This is one side wall of the flat tunnel through which wafer carriers enter a vacuum chamber. One per machine, 25 a year.

Datum: the chamber's axis, x along the tunnel, y across it, z from the tunnel's lower outside face. The chamber's shell is a cylinder of 724 mm outside diameter. The wall starts on the shell and ends at x 380 against a flat flange. Its inner face is at y 331. The tunnel's floor and roof, each 10 mm thick, butt against that face at z 0 to 10 and 90 to 100. All are stainless, and every joint must be vacuum-tight.

A carriage track hangs on two 10 mm round studs, drilled through, on the inner face, at x 176 and 291, z 60.4. They are joined to the wall before their ends are machined, and carry about 60 N together, which acts up to 100 mm short of the first.

Outside is air, inside 1 x 10^-6 mbar.

The wall is a bar with one shaped end, so I start from 304 flat bar, 100 x 10 mm, and mill only what needs it. 304 suits the vacuum and welds to its stainless neighbours.

The end is milled to the shell's 362 mm radius. The cylinder meets the wall at a shallow angle, so the outer face runs on to x 121.5 while the inner one stops at 146.6. Cut like this, the end lies on the shell over its whole thickness, and the weld has no gap to bridge.

Each stud gets a socket 10.1 mm across and 2 mm deep, which places it for welding. The sockets are blind, so they open no leak path to the air, and they are pumped out through the drilled studs.

Air pressure bends the wall over the 80 mm between floor and roof: 0.101 MPa x 80² / 8 = 81 N mm per mm of length. Even in the 8 mm left behind a socket that is under 8 MPa.

The part in FreeCAD (millimetres):

```python
"""Far tunnel cheek."""

import FreeCAD as App
import Part
from FreeCAD import Vector

CHAMBER_X = 476
CHAMBER_D = 724
WALL_Z = 952
TUNNEL_HALF, TUNNEL_Z, TUNNEL_H, TUNNEL_T, TUNNEL_END = 341, 111, 100, 10, 380
SEAT_X, LOCK_Z = 877, 1012
ROLLER_Z = 111
TRACK_PLAY = 0.8
TRACK_Z = ROLLER_Z + TRACK_PLAY / 2
TRACK_STUD_D, STUD_SOCKET = 10, 2  # the studs are welded into sockets, then faced and tapped
CHAMBER_TRACK_SCREWS = (-225, -110)

inside = TUNNEL_HALF - TUNNEL_T

cheek = Part.makeBox(TUNNEL_END, TUNNEL_T, TUNNEL_H, Vector(0, inside, 0))
cheek = cheek.cut(Part.makeCylinder(CHAMBER_D / 2, TUNNEL_H))

for x in CHAMBER_TRACK_SCREWS:
    spot = Vector(SEAT_X - CHAMBER_X + x, inside, LOCK_Z - WALL_Z - TUNNEL_Z + TRACK_Z)
    cheek = cheek.cut(Part.makeCylinder((TRACK_STUD_D + 0.1) / 2, STUD_SOCKET, spot, Vector(0, 1, 0)))

result = cheek
Part.show(result)
```
